Half of a cage keeps weed and stones from a survey boat's thruster. The datum is the underside of the thruster's bracket on its centre plane; y is forward. M5 screws pass 26 mm to the side, at y = -80 and 52. The duct, 86 mm across, is centred 47 mm down and reaches from y = -67 to 7. Nothing may touch it. The other half meets this one at the centre plane. Three 2 mm bars belong to this side, at 6.5, 19.5 and 32.5 mm. They start near y = 14, 96 mm down, and from y = 42 climb forward at 35°. A 2 mm cross piece ties their heads, 7 mm up, from y = 164 to 180, ending 45 mm out. Openings toward the flow may be 12 mm wide at most. The tunnel's wall is 51 mm out, the ground 106 mm down. A clogged cage takes 85 N, half on this side. Fresh and salt water; 400 a year.

Salt water and grounding call for stainless steel, so I use 2 mm 316, laser-cut, bent at 2 mm radius, and passivated once the cage is welded.

One blank gives a side cheek, half a sole and two lugs for the screws. The cheek stands 45 mm out, 2 mm off the duct and 4 mm inside the tunnel's wall. The sole lies 4 mm under the duct, and its underside stays 10 mm above the ground. Its front edge has 2.1 mm slots, 8 mm deep, that locate the bars for welding.

Ahead of the duct the cheek has slots 11 mm wide, as fine as the gaps between the bars. Its front edge follows their slope, 1 mm behind them, and it reaches above the cross piece, which is welded to it. Beside the duct it is open.

The clogged load of 43 N, about 45 mm down, puts 15 N on each lug, 132 mm apart. Over 19 mm that bends a 22 mm lug to about 20 MPa.

CAD program (build123d, mm):

```python
"""Right weed guard."""

import math
from functools import cache
from build123d import *

TUNNEL_Z = 126
DUCT_R = (38, 43)
DUCT_Z = (-67, 7)
PAD_Y = 47
RAIL = (15, 16)
RAIL_X = 26
BRACKET_T = 4
LUG_Y = (-80, 52)
BRACKET_Z = TUNNEL_Z - RAIL[1] - BRACKET_T
GUARD_T, GUARD_R, GUARD_GAP, GUARD_SOLE, GUARD_LUG = 2, 2, (2, 4), (-60, 22), (22, 19)  # gaps beside and under the duct; the lugs' length and inner edge
GUARD_BARS = 6
GUARD_PITCH = 13
GUARD_ANGLE = 35
GUARD_TOE = 42
GUARD_TIE, GUARD_COMB = (164, 180, 13), (8, 4)  # the tie's edges, and its depth under the roof; how deep the bars stand in sole and tie


def tan(angle):
    return math.tan(math.radians(angle))


def cos(angle):
    return math.cos(math.radians(angle))


def sin(angle):
    return math.sin(math.radians(angle))


def outline(corners, inset=0.0, plane=Plane.XY):
    """A face through anticlockwise corners (u, v, radius), set in by inset, or by one inset for each side."""
    points = [Vector(c[0], c[1]) for c in corners]
    insets = inset if isinstance(inset, list) else [inset] * len(points)
    ways = [(b - a).normalized() for a, b in zip(points, points[1:] + points[:1])]
    bends = []
    for k, corner in enumerate(corners):
        a, b = ways[k - 1], ways[k]
        turn = math.atan2(a.cross(b).Z, a.dot(b))
        point = points[k] + (b * insets[k - 1] - a * insets[k]) / math.sin(turn)
        radius = corner[2] - math.copysign(1, turn) * min(insets[k - 1], insets[k], key=abs) if len(corner) > 2 and corner[2] else 0
        reach = radius * math.tan(abs(turn) / 2)
        bends.append((point - a * reach, a, point + b * reach, radius))
    edges = []
    for (start, way, end, radius), following in zip(bends, bends[1:] + bends[:1]):
        if radius:
            edges.append(Edge.make_tangent_arc(start, way, end))
        edges.append(Edge.make_line(end, following[0]))
    return plane * Face(Wire(edges))


def across(y):
    """The plane of a cross-section: u to starboard, v up."""
    return Plane.XZ.offset(-y)


def sector(inner, outer, start, end):
    """A piece of a ring, between two angles."""
    at = lambda r, angle: (r * cos(angle), r * sin(angle))
    with BuildSketch() as piece:
        with BuildLine():
            for r in (inner, outer):
                ThreePointArc(at(r, start), at(r, (start + end) / 2), at(r, end))
            for angle in (start, end):
                Line(at(inner, angle), at(outer, angle))
        make_face()
    return piece.face()


GUARD_HALF = DUCT_R[1] + GUARD_GAP[0]
SOLE_Z, TIE_Z = -PAD_Y - DUCT_R[1] - GUARD_GAP[1] - GUARD_T, TUNNEL_Z - GUARD_TIE[2] - BRACKET_Z  # their undersides
CHEEK_Z = (SOLE_Z + GUARD_T + GUARD_R, -GUARD_T - GUARD_R)  # between its bends
BAR_X = [(k - (GUARD_BARS - 1) / 2) * GUARD_PITCH for k in range(GUARD_BARS)]
COMB_W = GUARD_T + 0.1


def on_ramp(z, behind=0):
    """y and z of a point so far behind the bars' leading edge."""
    return GUARD_TOE + (z - SOLE_Z) / tan(GUARD_ANGLE) - behind / sin(GUARD_ANGLE), z


def guard_cheek():
    """A side of the cage, in y and z: open beside the duct, and slotted as finely as the bars ahead of it."""
    (low, high), top, lip, rail = CHEEK_Z, TIE_Z + GUARD_T + 1.5, DUCT_Z[1], 7
    aft, fore, slot = LUG_Y[0] - GUARD_LUG[0] / 2, LUG_Y[1] + GUARD_LUG[0] / 2, GUARD_PITCH - GUARD_T
    with BuildSketch() as cheek:
        add(outline([(GUARD_SOLE[0] - 2, low), (*on_ramp(low, 1), 10), (*on_ramp(top, 1), 1.5), (fore + 22, top, 8), (fore + 5, high, 4), (aft, high), (aft, high - 12, 8)]))
        add(outline([(GUARD_SOLE[0] + rail, low + rail, 5), (lip - rail - 2, low + rail, 5), (lip - rail - 2, high - rail - 2, 5), (aft + rail + 2, high - rail - 2, 5)]), mode=Mode.SUBTRACT)
        for k in range(6):
            z = low + 6 + k * (slot + 3.5)
            start = lip if z + slot < high - rail else fore + 20
            add(outline([(start, z, 3), (*on_ramp(z, rail + 1), 3), (*on_ramp(z + slot, rail + 1), 1.5), (start, z + slot, 3)]), mode=Mode.SUBTRACT)
    return cheek.sketch


def guard_sole():
    """The starboard half of the flat between the cheeks, with a slot for each bar."""
    aft, fore = GUARD_SOLE
    with BuildSketch() as sole:
        add(outline([(0, aft), (GUARD_HALF - GUARD_R, aft), (GUARD_HALF - GUARD_R, fore), (0, fore)]))
        with Locations(*[(x, fore) for x in BAR_X]):
            Rectangle(COMB_W, 2 * GUARD_COMB[0], mode=Mode.SUBTRACT)
        with Locations((0, (aft - 4) / 2 - 2)):
            RectangleRounded(2 * GUARD_HALF - 24, -aft - 20, 6, mode=Mode.SUBTRACT)
    return sole.sketch


def guard_lug(y):
    """A starboard lug, from its inner edge to its bend."""
    length, inner = GUARD_LUG
    with BuildSketch() as lug:
        add(outline([(inner, y - length / 2, 5), (GUARD_HALF - GUARD_R, y - length / 2), (GUARD_HALF - GUARD_R, y + length / 2), (inner, y + length / 2, 5)]))
        with Locations((RAIL_X, y)):
            Circle(5.5 / 2, mode=Mode.SUBTRACT)
    return lug.sketch


@cache
def make_right_weed_guard():
    """Half of the cage's cradle: half a sole under the duct, a cheek, and two lugs."""
    x, t, r = GUARD_HALF - GUARD_R, GUARD_T, GUARD_R
    with BuildPart() as guard:
        extrude(Plane.YZ.offset(GUARD_HALF) * guard_cheek(), amount=t, dir=(1, 0, 0))
        extrude(across(GUARD_SOLE[0]) * Pos(x, CHEEK_Z[0]) * sector(r, r + t, -90, 0), amount=GUARD_SOLE[1] - GUARD_SOLE[0], dir=(0, 1, 0))
        for y in LUG_Y:
            extrude(across(y) * Pos(x, CHEEK_Z[1]) * sector(r, r + t, 0, 90), amount=GUARD_LUG[0] / 2, both=True)
            extrude(guard_lug(y), amount=t, dir=(0, 0, -1))
        extrude(Pos(0, 0, SOLE_Z) * guard_sole(), amount=t, dir=(0, 0, 1))
    return guard.part


result = make_right_weed_guard()
```
